A rocker switch on a rack power strip must be visible but safe from knocks. A hinged guard is wanted over it.

From the switch's centre and the carrier's front face:
- The rocker stands 6.0 mm proud; the switch's rim is 31 high × 25 wide and stands 2.2 proud, its front edge chamfered 0.5.
- The carrier has two upright walls, outer faces 32.6 apart, 1.2 thick, 4.8 proud, running from 19.5 above to 16.6 below.
- 2.0 mm pivots stand out of them 17.9 up and 3.2 proud, tips 34.6 apart.
- Cones 2.4 mm across at the root stand 0.7 out of them, 15 down and 3.2 proud, to hold the guard shut. The walls spring inward.
- It must open at least 90 degrees by a finger, and fall back.
- Panel height is 43.65; the module is 43 wide.
- 30,000 a year.

The switch has to show through, so I mould the guard in clear PC in a polished tool. It is a shallow box, 36 × 40.8 and 8 deep, with 1.4 mm walls. That leaves 6.6 mm inside, 0.6 over the rocker, and 0.3 on each side of the carrier's walls.

Four 2.2 mm holes go through the side walls. The upper two turn on the pivots, which enter by 0.7. The lower two drop over the cones. The carrier supplies the spring, so the guard needs no thin arms of its own. The holes need side cores.

The carrier's walls run up past the inside of the guard's top wall. Two notches 2.8 wide let them through; their sides lean 3 degrees, because the mould's halves shut on each other there. The rear edge above the hinge is bevelled, so that the heel clears the carrier and the switch's rim as the guard swings. The bevel rises to 2.4 mm at the outside of the top wall, which leaves 0.4 to the rim. With a rise of only 1.4, the heel would pass the rim by 0.02 to 0.04 mm from about 80 degrees on, less than the hinge's 0.1 of play, so the guard could catch before 90, and at about 97 it would touch in any case. Outer corners are rounded and all walls have 1 degree of draft.

CAD program (OpenSCAD, mm):

```openscad
// Guard.

$fn = 96;
eps = 0.01;

ROOT_R = 0.5;
SHUT_OFF = 3;  // lean of the openings in which a mould's halves shut on each other
GUARD_W = 36;
GUARD_H = 40.8;
GUARD_D = 8;
GUARD_T = 1.4;
GUARD_R = 2.5;
GUARD_DRAFT = 1;
HINGE_UP = 17.9;
HINGE_OUT = 3.2;
HINGE_HOLE = 2.2;
DETENT_DOWN = 15;
ARM_X = 16.3;
SUNK = 0.1;
NOTCH_X = 15.4;
NOTCH_W = 2.8;
HEEL_RISE = 2.4;  // of the bevel, at the outside of the top wall; leaves 0.4 to the switch's rim

inner = GUARD_W - 2 * GUARD_T;
top = GUARD_H / 2;

// A drafted block with rounded corners and a rounded top edge.
// Its walls run on below z = 0 by the length "below".
module drafted_block(width, height, depth, corner_r, top_r, below = 0) {
    lean = tan(GUARD_DRAFT);
    arc_z = depth - top_r;
    arc_x = corner_r - arc_z * lean - top_r / cos(GUARD_DRAFT);
    steps = $fn / 4;
    profile = concat(
        [[0, -below], [corner_r + below * lean, -below]],
        [for (i = [0:steps])
            let (a = GUARD_DRAFT + (90 - GUARD_DRAFT) * i / steps)
            [arc_x + top_r * cos(a), arc_z + top_r * sin(a)]],
        [[0, depth]]
    );
    hull()
        for (x = [-1, 1], y = [-1, 1])
            translate([x * (width / 2 - corner_r), y * (height / 2 - corner_r), 0])
                rotate_extrude()
                    polygon(profile);
}

module guard_outside() {
    drafted_block(GUARD_W, GUARD_H, GUARD_D, GUARD_R, 0.8);
}

// Holes out through both side walls, from just inside the outer faces of the carrier's walls.
module guard_holes(reach) {
    for (side = [0, 1], y = [HINGE_UP, -DETENT_DOWN])
        mirror([side, 0, 0])
            translate([ARM_X - SUNK, y, HINGE_OUT])
                rotate([90, 0, 90])
                    cylinder(d = HINGE_HOLE, h = reach);
}

// They pass the carrier's walls.
module guard_notches() {
    lean = tan(SHUT_OFF);
    rise = HINGE_OUT + GUARD_R;
    foot = [NOTCH_W + 2 * eps * lean, 2 * GUARD_R + 2 * eps * lean];
    head = [NOTCH_W - 2 * rise * lean, 2 * GUARD_R - 2 * rise * lean];
    for (x = [-NOTCH_X, NOTCH_X])
        translate([x, GUARD_H / 2, -eps])
            linear_extrude(height = rise + eps, scale = [head[0] / foot[0], head[1] / foot[1]])
                square(foot, center = true);
}

module cavity() {
    drafted_block(
        inner, GUARD_H - 2 * GUARD_T, GUARD_D - GUARD_T, GUARD_R - GUARD_T, ROOT_R,
        below = eps
    );
}

// The heel clears the carrier and the switch's rim as it swings.
module heel() {
    slope = HEEL_RISE / (top - HINGE_UP);
    rotate([90, 0, 90])
        linear_extrude(height = 2 * GUARD_W, center = true)
            polygon([
                [HINGE_UP - eps / slope, -eps],
                [top + eps, -eps],
                [top + eps, HEEL_RISE + eps * slope]
            ]);
}

module guard() {
    difference() {
        guard_outside();
        cavity();
        guard_notches();
        heel();
        guard_holes(3);
    }
}

guard();
```
